- Closes a benchtop chiller's cabinet from above and must bear 200 N from someone leaning on it.
- Sizes run left from the cabinet's right face, back from its front and down from the finished top.
- Front and right walls end 1.21 mm down. The front wall is 215 mm wide, its vertical corners have a 6 mm outside radius, and its left end returns 27 mm back. Behind that, the left edge has no wall under it. The right wall's rear end returns 18 mm left.
- Rear panel: inner face 384 mm back. One M4 screw enters 127.5 mm left, 16 mm down.
- Filler neck: 56 mm across, 80 mm left, 200 mm back, with 3 mm of play all round. A 72 mm collar covers the gap.
- A foam strip 6 mm high presses on the left edge from 1.21 mm down.
- The tank's foam crown, 158 mm across, lies 2.2 mm down, centred 126 mm left, 224 mm back. It may take load. Round it the foam's shoulder, 213 mm across, lies 7.58 mm down and reaches under the left edge.
- 1,500 a year.

Over the tank, the sheet need not hold 200 N by itself, because the foam crown can. At 1.21 mm thick it leaves 2.2 - 1.21 = 1 mm above the crown, sinks onto it under an arm, and otherwise stays clear.

It is DC01 steel, laser cut and bent, welded to the cabinet walls and then powder coated. The front corners have the walls' 6 mm radius, so the seam follows one outline.

- The left edge has no wall below it, so a 7.5 mm flange stiffens it. The flange also backs the foam strip down to its lower edge, 1.21 + 6 = 7.2 mm down. It starts 1.5 mm behind the front wall's return. Over the foam's shoulder, the full depth would leave only 7.58 - 7.5 = 0.08 mm, so the powder coat alone could close the gap, and an arm would press the flange's edge into the foam. A notch therefore leaves the flange 5.5 mm deep there. That gives 7.58 - 5.5 = 2.08 mm, of which 2.08 - 1 = 1.08 mm remains once the sheet lies on the crown; at 6.5 mm only 0.08 mm would remain. The flange crosses the shoulder for 2 × √(106.5² - 87.8²) = 121 mm, and the notch is 130 mm long. A shorter flange all along would weaken the free edge where the crown is far away, and back less of the strip. In the notch, 5.5 - 1.21 = 4.3 mm of the strip's 6 mm is still backed, and the crown comes within 215 - 126 - 79 = 10 mm of the weaker edge.
- The rear flange is 24 mm deep and has a 5.4 mm hole for a pressed-in M4 nut.
- The filler hole is 56 + 2 × 3 = 62 mm across. The collar overlaps it by (72 - 62) / 2 = 5 mm all round.

The model, in CadQuery:

```python
"""Top. x = 0 is the cabinet's right face and y = 0 its front; z runs up from the bench, with the finished top at 508."""

import cadquery as cq

SHEET = 1.21
WIDTH, DEPTH, TOP, CORNER = 215, 384, 508, 6
SIDE_X = -255
RETURN = 27
NUT_HOLE = 5.4
FILLER_AT = (-80, 200)
TANK_Y = 224
NECK_D = 56
NECK_PLAY = 3
REAR_SCREW_Z, REAR = (24, 258, 492), DEPTH + SHEET
BEND = 2 * SHEET  # outer bend radius


def block(xs, ys, zs):
    size = [b - a for a, b in (xs, ys, zs)]
    return cq.Workplane("XY", origin=(xs[0], ys[0], zs[0])).box(*size, centered=False)


part = block((-WIDTH, 0), (0, DEPTH), (TOP - SHEET, TOP)).edges("|Z").edges("<Y").fillet(CORNER)

# Left and rear flanges and their reliefs
part = part.cut(block((-WIDTH, 3.5 - WIDTH), (RETURN, DEPTH), (0, TOP)))
part = part.cut(block((-WIDTH, -20), (DEPTH - 3.5, DEPTH), (0, TOP)))
left_flange = (
    cq.Workplane("XZ", origin=(0, RETURN + 1.5, 0))
    .moveTo(10 - WIDTH, TOP)
    .lineTo(BEND - WIDTH, TOP)
    .tangentArcPoint((-WIDTH, TOP - BEND), relative=False)
    .lineTo(-WIDTH, TOP - 7.5)
    .lineTo(SHEET - WIDTH, TOP - 7.5)
    .lineTo(SHEET - WIDTH, TOP - BEND)
    .tangentArcPoint((BEND - WIDTH, TOP - SHEET), relative=False)
    .lineTo(10 - WIDTH, TOP - SHEET)
    .close()
    .extrude(-(DEPTH - 3.5 - RETURN - 1.5))
)
# Notch that clears the shoulder of the tank's foam, also when the top is leant on
left_flange = left_flange.cut(block((-WIDTH, 0), (TANK_Y - 65, TANK_Y + 65), (0, TOP - 5.5)))
rear_flange = (
    cq.Workplane("YZ", origin=(5 - WIDTH, 0, 0))
    .moveTo(DEPTH, TOP - 24)
    .lineTo(DEPTH, TOP - BEND)
    .tangentArcPoint((DEPTH - BEND, TOP), relative=False)
    .lineTo(DEPTH - 10, TOP)
    .lineTo(DEPTH - 10, TOP - SHEET)
    .lineTo(DEPTH - BEND, TOP - SHEET)
    .tangentArcPoint((DEPTH - SHEET, TOP - BEND), relative=False)
    .lineTo(DEPTH - SHEET, TOP - 24)
    .close()
    .extrude(WIDTH - 5 - 21.5)
)
part = part.union(left_flange).union(rear_flange)

# Filler neck and rear screw holes
part = part.cut(cq.Workplane("XY").center(*FILLER_AT).circle(NECK_D / 2 + NECK_PLAY).extrude(TOP))
part = part.cut(
    cq.Workplane("XZ", origin=(SIDE_X / 2, REAR, REAR_SCREW_Z[2])).circle(NUT_HOLE / 2).extrude(6)
)

result = part
```
